- Lets operators look from the cassette bay of a wafer etcher into the machine behind, and keeps the two spaces apart.
- It covers an opening 341 mm wide and 134 mm high in the bay's upright back, a painted 1.5 mm steel sheet.
- Room on the bay's side of that sheet, measured from the opening's edges: 29 mm to a divider on the left, 45 mm to the wall on the right, 97 mm down to the wafers' passage, which must stay free.
- The cleanroom's air pressure is slightly above that of the space behind.
- It is wiped by hand, with up to 50 N in the middle.
- No splinters may reach the wafers.
- Yearly need: 60.

A flat pane of 3 mm smoked acrylic, laser-cut and bonded to the bay's side of the sheet. The cleanroom's higher pressure then presses it onto its seat instead of peeling it off. Acrylic is light and does not splinter as glass does.

The pane is 361 x 224 mm. It laps the opening by 10 mm at the top and sides and by 80 mm below, which stays 17 mm clear of the wafers' passage. A notch 184 mm wide and 56 mm high is cut into the lower edge. It ends 24 mm below the opening, so the seal round the opening is unbroken.

Thickness is set by wiping. Taken as a strip 134 mm wide across the 134 mm height, 50 N gives 50 x 134 / 4 / (134 x 3² / 6) = 8 MPa, which acrylic bears easily for a moment. The pane weighs only 0.25 kg, so the bonded border needs no screws.

The part in CadQuery (millimetres):

```python
"""Right bay window.

x runs to the right from the machine's middle, z up from the floor. The pane's back lies on the sheet at y = 0, and the
bay is toward -y. The opening spans x = -6 to 335 and z = 894 to 1028.
"""

import cadquery as cq

DECK = 710
BAY_WINDOWS = ((-404, -140), (-16, 345))
BAY_WINDOW_FEET = (761, 814)
BAY_WINDOW_TOP = 1038
RECEIVE_NOTCH_X, RECEIVE_NOTCH_TOP = (69, 253), 870


def block(x0, x1, y0, y1, z0, z1):
    return cq.Workplane("XY", origin=(x0, y0, z0)).box(
        x1 - x0, y1 - y0, z1 - z0, centered=False
    )


k = 1
notch = RECEIVE_NOTCH_X
notch_top = RECEIVE_NOTCH_TOP

result = block(*BAY_WINDOWS[k], -3, 0, BAY_WINDOW_FEET[k], BAY_WINDOW_TOP).cut(
    block(*notch, -3, 0, DECK, notch_top)
)
```
